Our column has one fitting position that this version leaves unused. It needs a cover.

The position is four through-tapped M6 holes in a flat, painted 10 mm steel wall, 144 mm apart across and 96 mm apart in height. Nothing may stick through into the cable space behind the wall. Trolleys and people brush past at this height, about 0.9 m above the floor, so there should be nothing to catch on. It carries no load. Depots may take it off later to mount something there. We need 100 a year.

A flat plate is enough. It is laser-cut from 2 mm S235 to 172 x 124 mm, which leaves 14 mm from each hole's centre to the edge. The corners have a 4 mm radius, and tumbling takes the burr off the edges.

The four holes are 6.6 mm, the normal clearance for M6, and take low button heads that sleeves slide over. With a 10 mm screw, 2 mm lies in the plate and 8 mm in the wall, so the screw's end stays 2 mm short of the cable space.

No load settles the thickness, but the edge does. An 8 mm plate would stand off the wall with a square 8 mm step all round, where a sleeve or a trolley can catch; the 2 mm sheet leaves a step of 2 mm. Paint protects the plate.

CAD program (CadQuery, mm):

```python
"""Blanking plate."""

import cadquery as cq

CLEAR = {3: 3.4, 4: 4.5, 5: 5.5, 6: 6.6, 8: 9, 10: 11, 12: 13.5, 16: 17.5, 20: 22}

BLANK_SPOTS = [(u, v) for u in (-72, 72) for v in (-48, 48)]

# thin, so that nothing catches on its edge; it takes M6 x 10 screws
result = (
    cq.Workplane("XY")
    .box(172, 124, 2, centered=(True, True, False))
    .edges("|Z")
    .fillet(4)
    .faces(">Z")
    .workplane(origin=(0, 0, 2))
    .pushPoints(BLANK_SPOTS)
    .hole(CLEAR[6])
)
```
